For running in a robot arm, a 32 mm round bar with steel discs is carried across its tool face, and this piece holds the bar. It stands on an adapter plate of 148 mm diameter with three 13.5 mm screw holes in a row, 52 mm apart, for M12 screws that come from below and reach about 22 mm into it. The bar's axis lies 120 mm above the plate, and discs of 230 mm diameter rest against both sides. Bar and discs weigh 168 kg, and the arm turns them in every direction, so their weight also acts along the bar. 200 are needed a year.

A single upright plate between the two stacks is the simplest holder, cut from 20 mm S235 with its bar hole in the same cut.

The worst case is weight along the bar, which bends the plate across its thickness: 1,650 N × 0.12 m = 198 N m. On a foot 144 mm wide that is 21 MPa. The screws then work on a lever of only 10 mm, half the thickness, and carry 6.6 kN each; that is well within an M12. A hard stop of the arm can treble both, to 62 MPa and 20 kN, and the plate and the screws still bear that.

The head is a disc of 222 mm, so it backs the weights almost to their rim but stays 4 mm inside it. Straight flanks join it to the foot. The bar hole is 32.4 mm, for an easy slide.

Three M12 threads, 26 mm deep, are tapped into the foot's edge in a jig and leave 4 mm of steel on each side.

The part in OpenSCAD (millimetres):

```openscad
// Weight web. z = 0 is the arm's tool face, under the 20 mm adapter plate: the foot stands on z = 20, and the bar runs along x at z = 140.

$fn = 96;
eps = 0.01;

PITCH = 1.75;  // M12

WEIGHT_D = 230;
WEIGHT_AT = 140;
BAR = 32;
WEB = 20;
ADAPTER_D = 148;
ADAPTER_THICK = 20;
WEB_SCREWS = [-52, 0, 52];

// A tapped hole, upward from z = 0
module tap(d, deep) {
    translate([0, 0, -eps])
        cylinder(d = d, h = deep + eps);
    // the drill goes deeper
    translate([0, 0, -eps])
        cylinder(d = d - PITCH, h = deep + 2 * PITCH + eps);
}

module web_outline() {
    r = WEIGHT_D / 2 - 4;
    foot = ADAPTER_D / 2 - 2;
    difference() {
        union() {
            translate([0, WEIGHT_AT])
                circle(r, $fn = 360);
            offset(r = 4) offset(delta = -4)
                polygon([
                    [-foot, ADAPTER_THICK],
                    [foot, ADAPTER_THICK],
                    [r * 0.96, WEIGHT_AT - r * 0.28],
                    [-r * 0.96, WEIGHT_AT - r * 0.28]
                ]);
        }
        translate([0, WEIGHT_AT])
            circle(BAR / 2 + 0.2);
    }
}

difference() {
    rotate([90, 0, 90])
        linear_extrude(WEB, center = true)
            web_outline();

    // web screws
    for (v = WEB_SCREWS)
        translate([0, v, ADAPTER_THICK])
            tap(12, 26);
}
```
